- Carries one finger of a gripper and slides 10 mm outward. Datum: middle of the finger face, jaw closed, x outward, z up.
- Finger: two M4 screws at x = ±6, cross key 3 wide and up to 2 high at x = 0.
- Guide: upright slot 10.4 wide, floor at z = -25.5; cross slot 18 wide from z = -19 to -9.5. The housing's top is at z = -3.
- Driver: a T-hook 7.2 wide and 3 thick, its long edges chamfered 0.3, on a neck 3.4 wide and 3.2 long; it is 7.8 high and rises 12. Its outer face leans 40° from vertical, outward going down, through x = -8.5, z = -17.2.
- Cover: underside at z = -4.8, inward of x = -11.2.
- Two more jaws meet this one at 120° about x = -28.
- Loads: 240 N in or out at z = 30; the hook can pull down with 915 N if this jaw alone is blocked.
- Greased, light dust. 1,500 a year.

The hook decides the material. Its slot is 7.6 mm wide in a 10 mm web, so 1.2 mm of wall stands on each side. A pull of 915 N down means 915 / sin 40° = 1,423 N across the ramp, and about 660 MPa in those walls. I use 42CrMo4, hardened through to 50 HRC. The jaw is milled from flat bar, its T-slot is broached, and ribs and slot are ground after hardening. A thin nickel plating keeps off rust.

The ribs are 17.95 x 9.45 mm, which leaves 0.05 mm of play; the web stays clear of its slot, so the ribs alone guide. Small reliefs at their roots let the grinding wheel run out. The T-slot is 3.05 mm high for the 3 mm hook, with 0.5 mm corner radii against quench cracks.

The pad is 21 mm long, enough for both M4 holes. Behind it the jaw steps down to a tail that runs under the cover and holds the upper end of the slot.

CAD program (build123d, mm):

```python
"""Jaw. The origin is the middle of the finger face; x points outward."""

from math import cos, radians, sin, tan
from build123d import *

body_h = 61
edge = 0.5
small_edge = 0.3
guide_z = 38.5
coat_allowance = 0.03  # what the anodising and the jaw's nickel take from a guide's play
rib_slot_w, rib_slot_h, rib_slot_z = 18 + coat_allowance, 9.5 + coat_allowance, 45
ramp_angle = 40  # from the axis
wedge_h = 7.8
wedge_z = 39
hook_r, hook_w, hook_t, neck_w, lip_t = 19.5, 7.2, 3, 3.4, 2.8
hook_play, hook_clear = 0.025, 0.2  # at each ground working face and at each idle face
slot_l = 15.5  # up the ramp from the hook's top, jaw closed, to the T-slot's square mouth
slot_fillet = 0.5  # keeps the T-slot's corners from cracking in the quench
jaw_r, jaw_top, jaw_w, pad_l = 28, 64, 10, 21
guide_play = 0.05  # of the ribs, which alone guide the jaw, as coated; they are ground to the gauged slots
rib_w, rib_h = rib_slot_w - coat_allowance - guide_play, rib_slot_h - coat_allowance - guide_play
keyway_w, keyway_depth = 3, 2
finger_pitch, finger_thread, finger_mouth_d = 12, 4, 4.6  # two M4 screws hold a finger
finger_thread_depth, finger_drill_d, finger_drill_depth = 8, 3.3, 10
relief_w, relief_depth = 0.8, 0.6  # grinding reliefs at the roots of the ribs
tail_r, jaw_clear = 6.5, 0.3  # the tail runs in under the cover
cover_proud = 0.2
cover_t = 2
drill_point = 140
cover_z = body_h + cover_proud - cover_t
rib_z = rib_slot_z + rib_slot_h / 2
jaw_h = jaw_top - guide_z - jaw_clear
tail_x, tail_drop = tail_r - jaw_r, jaw_top - cover_z + jaw_clear
hook_slot_w, hook_slot_h = hook_w + 2 * hook_clear, hook_t + 2 * hook_play
FROM_TOP = (Align.CENTER, Align.CENTER, Align.MAX)


def ramp_plane(x, z):
    """A hook's pushing face: its x runs down the ramp, its z points into the jaw."""
    lean = radians(ramp_angle)
    return Plane((x, 0, z), x_dir=(sin(lean), 0, -cos(lean)), z_dir=(cos(lean), 0, sin(lean)))


def across(face):
    """The plane for a section that runs along a face's x; its y is the face's normal."""
    return Plane(face.origin, x_dir=face.y_dir, z_dir=face.x_dir)


jaw_ramp = ramp_plane(hook_r - jaw_r, wedge_z + wedge_h - jaw_top)
jaw_end = jaw_ramp.offset(-hook_t - lip_t)
slot_mouth = across(jaw_ramp).offset(-slot_l)


def point_h(d):
    """Height of a drill's point."""
    return d / 2 / tan(radians(drill_point / 2))


def blind_hole(drill_d, depth, thread=None, thread_depth=None, mouth_d=None, flat=False):
    """A drilled hole down from z = 0, with its point or flat floor, its thread and its countersink."""
    r = (thread or drill_d) / 2
    outline = [(0, 0), (mouth_d / 2, 0), (r, r - mouth_d / 2)] if mouth_d else [(0, 0), (r, 0)]
    if thread:
        outline += [(r, -thread_depth), (drill_d / 2, -thread_depth)]
    outline += [(drill_d / 2, -depth), (0, -depth - (0 if flat else point_h(drill_d)))]
    with BuildPart() as hole:
        with BuildSketch(Plane.XZ):
            Polygon(*reversed(outline), align=None)
        revolve(axis=Axis.Z)
    return hole.part


finger_hole = blind_hole(finger_drill_d, finger_drill_depth, finger_thread, finger_thread_depth, finger_mouth_d)
with BuildPart() as jaw:
    # Web and chamfered ribs, relieved at the four roots
    with BuildSketch(Plane.YZ.offset(tail_x)) as section:
        Rectangle(jaw_w, jaw_h, align=(Align.CENTER, Align.MAX))
        with Locations((0, rib_z - jaw_top)):
            Rectangle(rib_w, rib_h)
            with GridLocations(jaw_w + relief_w, rib_h - relief_depth, 2, 2):
                Rectangle(relief_w, relief_depth, mode=Mode.SUBTRACT)
        columns = section.vertices().group_by(Axis.X)
        chamfer(columns[0] + columns[-1], small_edge)
    extrude(amount=pad_l / 2 - tail_x)

    # Step down to the tail
    with Locations((-pad_l / 2, 0, 0)):
        Box(pad_l, rib_w, tail_drop, align=(Align.MAX, Align.CENTER, Align.MAX), mode=Mode.SUBTRACT)

    # Finger face with its keyway and tapped holes
    chamfer(jaw.faces().sort_by(Axis.Z)[-1].edges(), edge)
    Box(keyway_w, rib_w, keyway_depth, align=FROM_TOP, mode=Mode.SUBTRACT)
    with GridLocations(finger_pitch, 0, 2, 1):
        add(finger_hole, mode=Mode.SUBTRACT)

    # Slanted inner end with the T-slot for the hook
    split(bisect_by=jaw_end, keep=Keep.TOP)
    with BuildSketch(across(jaw_ramp)):
        with Locations((0, -hook_t / 2)):
            RectangleRounded(hook_slot_w, hook_slot_h, slot_fillet)
            Rectangle(neck_w + 2 * hook_clear, hook_t + lip_t, align=(Align.CENTER, Align.MAX))
    extrude(amount=jaw_h, both=True, mode=Mode.SUBTRACT)

    # The slot's mouth is cut square: at assembly the hook rests on the lips' blunt ends,
    # and the floor above them stops against it as the jaw is pushed in
    with BuildSketch(slot_mouth):
        Rectangle(rib_w, 2 * (hook_t + lip_t))
    extrude(amount=-hook_t, mode=Mode.SUBTRACT)

    # Lead-ins where the ribs enter the guide
    for end in (Plane.YZ.offset(tail_x).rotated((90, 0, 0)), jaw_end):
        with BuildSketch(across(end)):
            with GridLocations(rib_w, 0, 2, 1):
                RegularPolygon(edge, 4)
        extrude(amount=jaw_h, both=True, mode=Mode.SUBTRACT)

result = jaw.part
```
